- Closes one end of a worm gear's housing on a water monitor and holds the worm's bearing in place.
- Housing face, upright or looking down: 48 × 48 mm with two 6 mm corners and, on the side toward the worm wheel, two square ones, four M4 threads at ±18 mm, and a 35 mm bore. A 0.5 mm gasket lies on it.
- The 15 × 35 × 11 mm bearing's outer face lies 1 mm below the housing face. Only its outer ring may be touched; the inner ring turns.
- A 12 mm shaft comes out through the centre, with a 12 × 22 × 7 mm lip seal.
- A handwheel's hub starts 12 mm above the housing face.
- Axial load from the worm: 1.5 kN.
- Spray and fire water outside, grease inside; 400 a year.

Three jobs share one axis: locating in the bore, holding the bearing and carrying the seal. I mill the cap from aluminium 6061 bar.

A ring-shaped pilot, 34.94 mm outside, centres it in the housing. The pilot is 1.5 mm long: 0.5 through the gasket and 1 down to the bearing. Its 29 mm bore keeps it on the outer ring only.

The plate is 9 mm thick. That holds the 7 mm seal and leaves a 2 mm floor beneath it, with a 14 mm hole for the shaft. A sharp mouth on the seal's bore can shave the seal as it is pressed in, so the mouth has a lead-in 1 mm long at 20° to the axis. It opens the bore to 22.7 mm at the face and leaves 6 mm of straight bore to grip the seal. On its gasket the cap ends 9.5 mm above the housing, 2.5 mm short of the handwheel.

The worm's 1.5 kN puts about 370 N on each of the four M4 screws, which is light for them. Pilot, holes and outline are cut from one side in one clamping; the cap is then turned over, faced and bored for the seal. Its outline follows the housing except at the two square corners, where it leaves 2.5 mm of the face bare; that face is upright or looks down, so no ledge holds water.

The model, in FreeCAD:

```python
"""Worm cap. z = 0 is the plate's underside on the gasket, 0.5 mm above the housing face; +z points away from the housing."""

import math
import FreeCAD as App
import Part
from FreeCAD import Vector


def pairs(xs, y):
    return [(x, side * y) for x in xs for side in SIDES]


SIDES = {-1: "left", 1: "right"}
CLEAR = {3: 3.4, 4: 4.5, 5: 5.5, 6: 6.6, 8: 9, 10: 11}  # ISO 273 medium
JOINTING = 0.5  # fibre gaskets
WORM_BEARING = (15, 35, 11)
WORM_SEAL = (12, 22, 7)
SEAL_LEAD_IN = (1, 20)  # length, and degrees to the axis: a sharp mouth can shave the seal
LUG = 48
LUG_CORNER = 6
LUG_SCREWS = pairs([-18, 18], 18)
PILOT_LENGTH = 1 + JOINTING
WORM_CAP, WORM_CAP_HOLE, WORM_PILOT = 9, 14, (WORM_BEARING[1] - 0.06, 29)


def rod(d, z0, z1, x=0, y=0):
    return Part.makeCylinder(d / 2, z1 - z0, Vector(x, y, z0))


def slab(length, width, z0, z1, corner):
    box = Part.makeBox(length, width, z1 - z0, Vector(-length / 2, -width / 2, z0))
    uprights = [e for e in box.Edges if e.BoundBox.ZLength > (z1 - z0) / 2]
    return box.makeFillet(corner, uprights)


cap = slab(LUG, LUG, 0, WORM_CAP, LUG_CORNER)
cap = cap.fuse(rod(WORM_PILOT[0], -PILOT_LENGTH, 0)).removeSplitter()
cap = cap.cut(rod(WORM_PILOT[1], -PILOT_LENGTH, 0))
cap = cap.cut(rod(WORM_CAP_HOLE, 0, WORM_CAP))
cap = cap.cut(rod(WORM_SEAL[1], WORM_CAP - WORM_SEAL[2], WORM_CAP))
cap = cap.cut(Part.makeCone(
    WORM_SEAL[1] / 2,
    WORM_SEAL[1] / 2 + SEAL_LEAD_IN[0] * math.tan(math.radians(SEAL_LEAD_IN[1])),
    SEAL_LEAD_IN[0],
    Vector(0, 0, WORM_CAP - SEAL_LEAD_IN[0]),
))
for x, y in LUG_SCREWS:
    cap = cap.cut(rod(CLEAR[4], 0, WORM_CAP, x, y))

result = cap.removeSplitter()
Part.show(result)
```
